We need the first gear of a servo's reduction, the one on the motor shaft.

Heights are from the motor's front face. The shaft is 2 mm in diameter, with a knurl 2.04 mm across from 1.6 mm up to its end at 3.6 mm. A boss on the motor reaches 1.3 mm, and a plastic roof stands at 4.0 mm. The motor is fitted from below with this gear already on, through a 6.3 mm hole.

It drives a brass wheel of 55 teeth, module 0.4, 20° pressure angle, profile shift -0.4. The wheel's axis is 13 mm away and its teeth lie between 1.85 and 3.15 mm.

The motor turns at up to 14,400 rpm and stalls at 15 mN·m, in either direction. The mesh is greased. We have no gear grinding. Volume is 20,000 a year.

The centre distance and the wheel leave room for 10 teeth: 2 × 13 / 0.4 - 55. So few teeth would be badly undercut, and the +0.4 shift that matches the wheel nearly removes this. It also leaves 0.66 mm of metal between the tooth roots and the bore.

At stall the tooth force is 15 / 2 = 7.5 N. Over a 1.3 mm face that is light, so brass is enough. It is turned from bar and hobbed, with no hardening. Each tooth is 0.03 mm thin for backlash.

The pinion is 2 mm long, the full length of the knurl, and overlaps the wheel by 0.25 mm below and 0.45 mm above. Small errors in height then cost no tooth contact. At 5.1 mm over the tips it passes the 6.3 mm hole.

The bore is a plain 2 mm. The shaft's knurl is 0.04 mm larger, bites into it and carries the torque.

CAD program (CadQuery, mm):

```python
"""Motor pinion. Origin on its lower end, 1.6 mm above the motor's front face."""

import math
import cadquery as cq

MOTOR_PINION = (0.4, 10, 0.4)
PRESSURE_ANGLE, BACKLASH = 20, 0.03  # the backlash comes off each tooth
MOTOR_PINION_H = 2
MOTOR_SHAFT_D = 2


def polar(radius, angle):
    return radius * math.cos(angle), radius * math.sin(angle)


def tip_d(gear):
    module, teeth, shift = gear
    return module * (teeth + 2 + 2 * shift)


def gear_outline(gear):
    """Involute teeth, the first on +x."""
    module, teeth, shift = gear
    alpha, pitch = math.radians(PRESSURE_ANGLE), module * teeth / 2
    base, root, tip = pitch * math.cos(alpha), pitch + module * (shift - 1.25), tip_d(gear) / 2
    thickness = module * (math.pi / 2 + 2 * shift * math.tan(alpha)) - BACKLASH

    def half(radius):
        angle = math.acos(min(base / radius, 1))
        return thickness / (2 * pitch) + math.tan(alpha) - alpha - math.tan(angle) + angle

    radii, step = (base, base + 0.4 * (tip - base), tip), 2 * math.pi / teeth
    outline = cq.Workplane("XY").moveTo(*polar(root, -half(base)))
    for k in range(teeth):
        rise, fall = ([polar(r, k * step + side * half(r)) for r in radii] for side in (-1, 1))
        foot, next_foot = polar(root, k * step + half(base)), polar(root, (k + 1) * step - half(base))
        outline = (
            outline.lineTo(*rise[0])
            .threePointArc(rise[1], rise[2])
            .threePointArc(polar(tip, k * step), fall[2])
            .threePointArc(fall[1], fall[0])
            .lineTo(*foot)
            .threePointArc(polar(root, (k + 0.5) * step), next_foot)
        )
    return outline.close()


pinion = (
    gear_outline(MOTOR_PINION)
    .extrude(MOTOR_PINION_H)
    .faces(">Z")
    .workplane(origin=(0, 0, MOTOR_PINION_H))
    .hole(MOTOR_SHAFT_D)
)

result = pinion
```
